Two upright plates lead a magnet's field across an electron beam and bend it into a crucible. Design the inner plate. Millimetres from the crucible's axis, at its sliding bar's mid-height: y rearward, z up.

- Field: 0.015 T along the beam's path, which reaches y −37 and z 22.5.
- Magnet's end, 0.3 away: y 8 to 32, z −42 to −26.
- Bar, 28 wide, 20 high, slides through.
- Head block: M4 threads at (21, −2), (2, −26); 3 mm dowels at (26.5, −8), (−0.5, −16.5).
- Cover, z 10.5 to 23, forward to y −68.5: M3 threads at (±11, 18), shared with a shield.
- Sweep core: M4 thread at (−27, −4).
- Front plate at y −68.5: M3 screw at z 10.
- Emitter rail under z −42: M3 screw at y −31.
- A lead's bolt at (−68, −23) is reached from the side.
- Ultra-high vacuum, 230 °C bake; 40 yearly.

The plate has to be magnetic and yet live bare in vacuum. 430 stainless steel does both; mild steel would need plating against rust.

It spans the beam's path and runs on to the cover's front and top, 100.5 x 65 mm in all. Thickness is 6.5 mm. The flux over its face, 0.015 T x 5,300 mm², leaves the magnet's corner through 40 x 6.5 mm of steel, which makes 0.3 T before leakage, far from saturation. The same thickness leaves 1.75 mm beside the M3 threads in the front and lower edges.

The bar passes a 31 x 23 mm opening with 1.5 mm to spare on each side. The lower front corner is cut off at a slant, which leaves the lead's bolt open to a key from the side.

Two reamed 3.05 mm holes on the dowels set the position; the screws only clamp. The plate is milled, and its edge holes are tapped in a jig.

The model, in OpenSCAD:

```openscad
// Far pole, the inner plate, drawn lying flat: x is the brief's y, y is the brief's z.
// z runs through the thickness, from the face on the head block outward.

$fn = 96;

M3_PITCH = 0.5;
M3_CLEAR = 3.4;
M4_CLEAR = 4.5;
SIDES = [-1, 1];
PLAY = 0.05;
HEAD_LO = -42;
COVER_FRONT = -68.5;
HEAD_TOP = 23;
POLE_T = 6.5;
POLE_REAR = 32;
POLE_KNEE = -7;
POLE_FOOT = -40;
GATE_W = 31;
GATE_H = 23;
GATE_R = 3;
POLE_SCREWS = [[21, -2], [2, -26]];
DOWEL_D = 3;
POLE_DOWELS = [[26.5, -8], [-0.5, -16.5]];
SHIELD_SCREWS = [for (s = SIDES) [s * 11, 18]];
PANEL_SCREW_Z = 10;
RAIL_SCREW_Y = -31;
CORE_AT = [-27, -4];
eps = 0.01;

module holes(places, d) {
    for (p = places)
        translate(p) circle(d = d);
}

// A blind M3 hole along +z from its mouth; depth is that of its thread.
module tapped_m3(depth) {
    translate([0, 0, -eps]) cylinder(d = 3, h = depth + eps);
    cylinder(d = 3 - M3_PITCH, h = depth + 2 * M3_PITCH);
}

module gate() {
    offset(r = GATE_R)
        square([GATE_W - 2 * GATE_R, GATE_H - 2 * GATE_R], center = true);
}

module profile() {
    difference() {
        polygon([
            [POLE_REAR, HEAD_LO],
            [POLE_REAR, HEAD_TOP],
            [COVER_FRONT, HEAD_TOP],
            [COVER_FRONT, POLE_KNEE],
            [POLE_FOOT, HEAD_LO]
        ]);
        gate();
        holes(POLE_SCREWS, M4_CLEAR);         // body screws
        holes(POLE_DOWELS, DOWEL_D + PLAY);   // dowels, reamed
        holes([CORE_AT], M4_CLEAR);           // core screw
        holes(SHIELD_SCREWS, M3_CLEAR);       // shield screws
    }
}

difference() {
    linear_extrude(POLE_T) profile();

    // front plate screw
    translate([COVER_FRONT, PANEL_SCREW_Z, POLE_T / 2])
        rotate([0, 90, 0]) tapped_m3(6);

    // rail screw
    translate([RAIL_SCREW_Y, HEAD_LO, POLE_T / 2])
        rotate([-90, 0, 0]) tapped_m3(7);
}
```
